Seven of these hold two parallel plates apart at the corner of a robot's frame. The gap is 50.8 mm, the height of the frame tube. Six keep the module square until the customer slides the tubes in and takes them out; the seventh stays in the corner for good.

A #10-32 screw, 4.83 mm across, passes through each one. The hole in the lower plate is 5.5 mm; the threaded hole in the upper plate opens to 5.7 mm at its mouth. Tightening to 4 N m gives about 4.1 kN of clamping, which is the worst load. They get handled and knocked about in a workshop. Yearly need: 10,500.

The clamp load sets the section. A tube 8 mm outside and 5.1 mm inside has 29.8 mm² of metal, so 4.1 kN gives about 140 MPa. The ends are worse: after the 0.3 mm chamfers and the upper hole's mouth, about 17 mm² bears, at some 240 MPa. That is close to the yield of 6061-T6, about 275 MPa, so 4 N m is the ceiling for the screw.

At 10,500 a year the outside should need no cutting. Drawn 8 mm bar is sawn, drilled through and faced to 50.8 mm. The length is the size that matters, since the corner spacer shares the clamping with the tubes. The bore clears the screw by 0.27 mm, which keeps the spacer nearly central. Tumbling takes off the burrs, and black anodising protects the surface in handling.

The part in CadQuery (millimetres):

```python
"""Frame spacer."""

import cadquery as cq

INCH = 25.4
NO_10_CLEAR = 5.1  # clearance bore for #10-32
RAIL_H = 2 * INCH
SPACER_D = 8

FRAME_SPACER = (SPACER_D, NO_10_CLEAR, RAIL_H)  # the six outer ones stand in for the tubes until the module is mounted
SPACER_LEAD = 0.3


def spacer(d, bore, length, lead=SPACER_LEAD):
    return (
        cq.Workplane("XY")
        .circle(d / 2)
        .circle(bore / 2)
        .extrude(length)
        .faces("<Z or >Z")
        .edges()
        .chamfer(lead)
    )


result = spacer(*FRAME_SPACER)
```
